- What it does: holds the bevel gears of a small differential and turns with the ring gear, at up to 42 N m and about 160 rpm, in grease.
- Datum: the face that meets the ring gear; depths in mm.
- Ring gear: pilot 36.97 across, 3 deep; four M5 at radius 23.5, 8 deep, at 45° to the cross pin.
- Cross pin: 8 mm, at depth 17, kept by a 3 mm pin parallel to the axle at radius 22.
- Two spider gears on that pin, with flat washers 14 across whose backs lie 16.5 from the axle.
- Side gear: its 26 mm washer rests at depth 31; its hub, 18.8 across, ends at 34.
- Bearing: bore 20, from depth 42 to 54.
- Output shaft: a 13.96 mm journal turns inside, under the bearing.
- The housing leaves a 58 mm bore.
- 20,000 pieces a year.

A hollow body with a journal at one end suits casting, and the 3 mm wall between the bearing and the output shaft wants something tougher than grey iron. So it is ductile iron, sand cast, then turned, milled and cross drilled.

The body is 55 mm across. The gear chamber is a 33 mm square, because the spider washers need flat seats. Its corners have a 9 mm radius: that leaves flats 15 mm wide for the 14 mm washers, and about 1.4 mm of metal beside the M5 threads.

The cross pin pushes on each wall with 42 / (2 × 0.0215) = 980 N. Over 8 × 10 mm that is 12 MPa, which iron takes easily.

Two 16 mm windows, square to the pin, let grease reach the bevel gears in an otherwise closed body. The locking pin's hole is open only at the ring gear's face, so the bolted gear traps the pin.

CAD program (CadQuery, mm):

```python
"""Carrier. Z = 0 is the face that the final gear is bolted to; the cross pin lies along X."""

from math import cos, radians, sin, tan
import cadquery as cq

SEAT = 0.01  # interference of bearing rings on their k5 seats
X_CARRIER_RIGHT = 44
JOURNAL_D = 14
X_FINAL = (-12, 2)
X_DIFF = 19
SIDE_BACK = 13
SIDE_HUB_END = 17
SPIDER_BACK = 16
SIDE_WASHER, SPIDER_WASHER = (19, 26, 1), (8, 14, 0.5)  # DIN 988
CARRIER_D, CARRIER_BORE, CARRIER_WINDOW_D, X_CARRIER_END = 55, 37, 16, 58
CARRIER_CORNER = 9  # leaves 15 wide flats for the spider washers
CROSS_PIN_D = 8
LOCK_PIN_R = 22
LOCK_PIN_LENGTH = 20
GEAR_BOLT_R = 23.5
GEAR_BOLT_ANGLES = (45, 135, 225, 315)
DRILL_POINT = 1 / tan(radians(59))  # height of a drill's point over its radius


def polar(r, angle):
    return r * cos(radians(angle)), r * sin(radians(angle))


def shaft(contour, origin=0):
    """A round body along Z, from the (radius, station) points of its contour."""
    points = [(0, contour[0][1]), *contour, (0, contour[-1][1])]
    return (
        cq.Workplane("XZ")
        .polyline([(r, x - origin) for r, x in points])
        .close()
        .revolve(360, (0, 0, 0), (0, 1, 0))
    )


def drilled(d, depth):
    """A drilled hole along Z at the origin: full size to depth, and the drill's point beyond."""
    return (
        cq.Workplane("XZ")
        .polyline([(0, 0), (d / 2, 0), (d / 2, depth), (0, depth + d / 2 * DRILL_POINT)])
        .close()
        .revolve(360, (0, 0, 0), (0, 1, 0))
    )


def tapped(d, pitch, depth):
    """A blind tapped hole: the thread to depth, drilled three pitches deeper."""
    return cq.Workplane("XY").circle(d / 2).extrude(depth).union(drilled(d - pitch, depth + 3 * pitch))


def carrier_contour():
    r, journal_r = CARRIER_D / 2, 10 + SEAT / 2
    return [
        (r - 0.5, X_FINAL[1]),
        (r, X_FINAL[1] + 0.5),
        (r, 30),
        (r - 9, 39),
        (13, 39),
        (13, X_CARRIER_RIGHT),
        (journal_r, X_CARRIER_RIGHT),
        (journal_r, X_CARRIER_END - 0.5),
        (journal_r - 0.5, X_CARRIER_END),
    ]


def carrier_bore():
    floor, pocket = X_DIFF + SIDE_BACK + SIDE_WASHER[2], X_DIFF + SIDE_HUB_END + 0.5
    return [
        (9.5, floor),
        (9.5, pocket),
        (JOURNAL_D / 2, pocket),
        (JOURNAL_D / 2, X_CARRIER_END - 0.5),
        (JOURNAL_D / 2 + 0.5, X_CARRIER_END),
    ]


face, flats, r = X_FINAL[1], SPIDER_BACK + SPIDER_WASHER[2], CARRIER_BORE / 2
chamber = (
    cq.Workplane("XY")
    .rect(2 * flats, 2 * flats)
    .extrude(carrier_bore()[0][1] - face)
    .edges("|Z")
    .fillet(CARRIER_CORNER)
)
cross_pin_hole = (
    cq.Workplane("YZ", origin=(0, 0, X_DIFF - face))
    .circle(CROSS_PIN_D / 2)
    .extrude(CARRIER_D / 2 + 1, both=True)
)
window = (
    cq.Workplane("XZ", origin=(0, 0, X_DIFF - face))
    .circle(CARRIER_WINDOW_D / 2)
    .extrude(CARRIER_D / 2 + 1, both=True)
)

carrier = (
    shaft(carrier_contour(), face)
    .cut(shaft([(r + 0.5, face), (r, face + 0.5), (r, face + 4)], face))
    .cut(chamber)
    .cut(shaft(carrier_bore(), face))
    .cut(cross_pin_hole)
    .cut(window)
)
for angle in GEAR_BOLT_ANGLES:
    carrier = carrier.cut(tapped(5, 0.8, 10).translate((*polar(GEAR_BOLT_R, angle), 0)))
carrier = carrier.cut(drilled(3.1, LOCK_PIN_LENGTH + 2).translate((LOCK_PIN_R, 0, 0)))

result = carrier
```
